A red hook locks our folding beach wheelchair open. I need the piece it turns on, which also stops the sliding runner. Measure outward from the outer face of the frame's box tube.

The tube is 20 mm wide with 2.5 mm walls, and has a 12 mm hole in the outer wall and a 6.4 mm hole in the inner one. A spring coil, 14.2 mm inside, lies round the pivot and fills the first 5.6 mm. The runner's end face must come to rest 9 mm from the pivot's axis; its wall there stands from 4.3 to 9 mm out. The hook has a 10 mm bore, is 8 mm thick and sits from 10.3 to 18.3 mm out. It swings 14°.

The hook pulls with up to 1,200 N, and the runner presses with up to 580 N. Wet sand and salt get everywhere. We build 2,000 chairs a year, with one of these in each.

Three jobs share one axis, so one turned piece does them all, in cold-drawn stainless 304 against the salt.

An 11.75 mm body passes through the outer wall and stands on the inside of the inner wall. An M6 screw down the 6.4 mm bore clamps it there, so the screw never grips the hook. A flange 18 across and 4 thick starts 6 mm out. That leaves the spring free, puts the stop 9 mm from the axis and meets 3 mm of the runner's wall. Beyond it a 9.6 mm pin, 8.6 long, gives the hook 0.6 mm of end play under a 12 mm washer. The washer must not be left out: the screw's own 10.5 mm head barely covers the hook's 10 mm bore.

The hook's pull acts 15.5 mm outside the middle of the tube's wall: 1,200 x 15.5 = 18.6 Nm. On the body's 145 mm³ that is 128 MPa, which cold-drawn bar carries easily.

CAD program (CadQuery, mm):

```python
"""Hook pivot. z = 0 is its outer end, 18.6 mm outside the tube's outer face, and z points inward."""

import cadquery as cq

TUBE = 20
THICK_WALL = 2.5
PLATE = 4
HOLE6 = 6.4
EYE = 12
BUSH_D = EYE - 0.25  # the body, which stands in the 12 mm hole of the tube's outer wall
WASHER = 1
LEG_Y = 164  # from the chair's middle out to the axes of its legs
LEG_OUT = LEG_Y + TUBE / 2
LUG_OUT = LEG_OUT + WASHER + PLATE
DIAG_W = 20
DIAG_IN = LUG_OUT + WASHER
DIAG_Y = DIAG_IN + DIAG_W / 2
RUNNER_OUT = 19
STOP_D, STOP_T, STOP_Y = 18, 4, DIAG_Y + RUNNER_OUT + 1
HOOK_Y = STOP_Y + 0.3
HOOK_T = 6
HOOK_RIDGE = 2
PIN_D = 9.6
PIVOT_END = HOOK_Y + HOOK_T + HOOK_RIDGE + 0.3


def turned(*corners):
    """A round piece about z, from its (radius, z) corners."""
    return cq.Workplane("XZ").polyline(corners).close().revolve(360, (0, 0, 0), (0, 1, 0))


def bush(body, flange, pin):
    """Corners of a bush on an M6 screw, from the screw's head inward: a pin for the hook, a flange, and the body"""
    r, root = flange[0] / 2, pin + flange[1]
    return [
        (HOLE6 / 2, 0),
        (PIN_D / 2, 0),
        (PIN_D / 2, pin),
        (r - 0.5, pin),
        (r, pin + 0.5),
        (r, root),
        (BUSH_D / 2, root),
        (BUSH_D / 2, root + body - 0.4),
        (BUSH_D / 2 - 0.4, root + body),
        (HOLE6 / 2, root + body),
    ]


STOP_BODY = STOP_Y - STOP_T - DIAG_IN - THICK_WALL
HOOK_PIVOT = bush(STOP_BODY, (STOP_D, STOP_T), PIVOT_END - STOP_Y)

result = turned(*HOOK_PIVOT)
```
